A robot's squeegee sucks dirty water out of a channel between two blades. The leading one, wanted here, must let the water in yet keep the air stream close to the floor.

- Backing wall: steel, front face of 928 mm radius, hollow towards the front, 19.7° to each side of the middle, from 20 to 56 mm above the floor.
- Clamping strap: 2 mm steel ahead of the blade, lower edge 17 mm above the floor.
- Screws through all three: M4, 10 mm long, at ±3°, ±9.5° and ±16°, 37 mm up; the wall needs 4 mm of thread, and the screw's tip should not stand far into the channel.
- The wiping blade behind reaches 337 mm to each side; stay inside that.
- Water arrives over a width of 494 mm, with grit and hair.
- Speed up to 1 m/s.

Quantity: 300 a year, plus spares.

The blade has two jobs that conflict: a full-length lip seals the channel, and openings admit water. I keep the lip and cut eight slits into it, each 6 mm wide and 10 mm high, about 81 mm apart. They span 17.5° to each side, some 280 mm, so the whole wetted width is served. Together they open 480 mm², and the air that enters there runs along the floor with the water.

Each slit ends 7 mm below the strap. The rubber above it stays whole and holds the tongues together.

The material is natural rubber sheet, 3 mm thick, cut flat and bent by wall and strap. With 2 mm of strap, 5 mm of each screw remain: the 4 mm of thread and a 1 mm tip. The strip is about 663 mm long and 56 mm high, and reaches 325 mm to each side, inside the wiping blade. Six 4.5 mm holes take the screws.

The part in CadQuery (millimetres):

```python
"""Front blade."""

import math
import cadquery as cq

CARRIER_Z = 56
WALL_T = 4
FRONT_ARC = 932
CHAMBER = 32
FRONT_CENTRE = WALL_T + CHAMBER + FRONT_ARC
FRONT_BLADE = 3
STRAP_T = 2
STRAP_SCREW_Z = 37
FRONT_SCREWS = (-16, -9.5, -3, 3, 9.5, 16)


def cos(degrees):
    return math.cos(math.radians(degrees))


def sin(degrees):
    return math.sin(math.radians(degrees))


def on_arc(r, a):
    """The point at radius r, a degrees from the middle of the front."""
    return (r * sin(a), FRONT_CENTRE - r * cos(a))


FRONT_HOLES = [
    cq.Plane(
        origin=(*on_arc(FRONT_ARC - WALL_T - FRONT_BLADE - STRAP_T, a), STRAP_SCREW_Z),
        xDir=(0, 0, 1),
        normal=(-sin(a), cos(a), 0),
    )
    for a in FRONT_SCREWS
]


def band(r, t, half, height, screws, hole):
    """A curved strip from radius r outward, half degrees to each side."""
    piece = (
        cq.Workplane("XY")
        .moveTo(*on_arc(r, -half))
        .threePointArc(on_arc(r, 0), on_arc(r, half))
        .lineTo(*on_arc(r + t, half))
        .threePointArc(on_arc(r + t, 0), on_arc(r + t, -half))
        .close()
        .extrude(height)
    )
    for plane in screws:
        piece = piece.cut(cq.Workplane(plane).circle(hole / 2).extrude(12, both=True))
    return piece


blade = band(FRONT_ARC - WALL_T - FRONT_BLADE, FRONT_BLADE, 20.5, CARRIER_Z, FRONT_HOLES, 4.5)

# slits that let the water in
slits = (
    cq.Workplane("XY", origin=(0, FRONT_CENTRE, 0))
    .polarArray(FRONT_ARC, -107.5, 35, 8)
    .rect(30, 6)
    .extrude(10, both=True)
)

result = blade.cut(slits)
```
